Hoses and a cable reach a moving stirring head through a drag chain. This part holds the chain's moving end and leads its contents into the head. Datum: outer face of the head's side wall (x outward), middle of the cup grid (y to the rear), underside of the head's bars (z).

- Side wall: two M4 holes at y = 38, z = 17 and y = 48, z = 31. A screw head, 7.6 mm across, stands on it at y = 66, z = 10. At y = 43 the wall ends at z = 40.
- Above it, the head's sheet cover has a notch from y = 23 to 63, up to z = 113. Below z = 61 the notch reaches back to y = 67. This part must close it.
- Chain end: 25 wide, centred at x = 45.3, on a surface that faces forward at y = 66. Two M3 holes, 12 apart, at z = 40. The links hang down from z = 33.
- Entry for the hoses and cable at y = 43, z = 93, through a rubber grommet for a 26 mm hole in 3 mm sheet.
- Chain and hoses pull with up to 10 N. Acid mist. 60 a year.

Two surfaces are needed at right angles: one flat on the side wall, one facing forward for the chain. A single bend in sheet gives both. I use 3.04 mm 5052, which bends well and suits the grommet, laser-cut and powder-coated against the mist.

The flat part is 38 mm wide and stands up past the wall's edge to z = 112. It fills the cover's notch as far as y = 63 with 1 mm of play, and the 26 mm grommet hole sits in that upper part, where there is no wall behind it. The rear edge clears the screw head on the wall by only 0.2 mm, less than the 0.5 mm of play in the M4 holes, so the bracket is pushed forward while its screws are tightened.

The arm is bent outward and ends 12 mm beyond the chain's centre line. It is 36 mm high, from z = 24 to 60, and its bend fills the rear part of the notch there, again with about 1 mm of play; below the bend the side wall lies behind the notch and shuts it. With 10 N at 42 mm the moment is 420 N mm on 55 mm³, so only 8 MPa, and the grommet rather than strength sets the thickness. Two M4 and two M3 clearance holes finish it.

The part in CadQuery (millimetres):

```python
"""Chain bracket. Holds the head chain's moving end; hoses and cable enter the head by its grommet.

Here x runs from the middle of the cup grid, and z from the bench with the head at its lowest: take off 154.66 from x
and 262 from z for the brief's datum. y is the same."""

import math
import cadquery as cq

SIDES = (-1, 1)
CUP_X = 246
HEAD_CHAIN = 20
TAB_T = 2.66
CHEEK_X = 152
HEAD_CHAIN_X, HEAD_CHAIN_Z = 446, (390, 295)  # where its links begin on bulkhead and chain bracket
CHEEK_OUT = CHEEK_X + TAB_T
ENTRY_Y, ENTRY_Z, ENTRY_T, ENTRY_R, ENTRY_AT, ENTRY_ARM_Z = (24, 62), (264, 374), 3.04, 4, (43, 355), (286, 322)  # the chain bracket and its grommet
GROMMET_HOLE = 26
CLEARANCE = {2.9: 3.4, 3: 3.4, 3.5: 4.5, 4: 4.5, 4.2: 4.8, 5: 5.5, 8: 9}


def flange(x, y, z, reach, t, r):
    """An edge flange. The sheet runs on along y from its inner face at x, turns toward +x, and stands out to reach."""
    cx, outer, s = x + r, r + t, math.sqrt(0.5)
    return (
        cq.Workplane("XY", origin=(0, 0, z[0]))
        .moveTo(x, y)
        .threePointArc((cx - r * s, y + r * s), (cx, y + r))
        .lineTo(reach, y + r)
        .lineTo(reach, y + outer)
        .lineTo(cx, y + outer)
        .threePointArc((cx - outer * s, y + outer * s), (x - t, y))
        .close()
        .extrude(z[1] - z[0])
    )


ENTRY_SCREWS = [(sum(ENTRY_Y) / 2 + j * 5, ENTRY_Z[0] + 22 + j * 7) for j in SIDES]
CHAIN_SCREWS = [(HEAD_CHAIN_X - CUP_X + j * (HEAD_CHAIN / 2 - 4), HEAD_CHAIN_Z[1] + 7) for j in SIDES]

face = CHEEK_OUT + ENTRY_T
plate = cq.Workplane("XY", origin=(CHEEK_OUT, ENTRY_Y[0], ENTRY_Z[0])).box(
    ENTRY_T, ENTRY_Y[1] - ENTRY_Y[0], ENTRY_Z[1] - ENTRY_Z[0], centered=False
)
arm = flange(face, ENTRY_Y[1], ENTRY_ARM_Z, HEAD_CHAIN_X - CUP_X + HEAD_CHAIN / 2 + 2, ENTRY_T, ENTRY_R)

grommet_hole = cq.Workplane("YZ", origin=(CHEEK_OUT, 0, 0)).center(*ENTRY_AT).circle(GROMMET_HOLE / 2).extrude(ENTRY_T)
entry_holes = cq.Workplane("YZ", origin=(CHEEK_X, 0, 0)).pushPoints(ENTRY_SCREWS).circle(CLEARANCE[4] / 2).extrude(12)
chain_holes = (
    cq.Workplane("XZ", origin=(0, ENTRY_Y[1] + ENTRY_R - 2.5, 0))
    .pushPoints(CHAIN_SCREWS)
    .circle(CLEARANCE[3] / 2)
    .extrude(-10)
)

result = plate.union(arm).cut(grommet_hole).cut(entry_holes).cut(chain_holes)
```
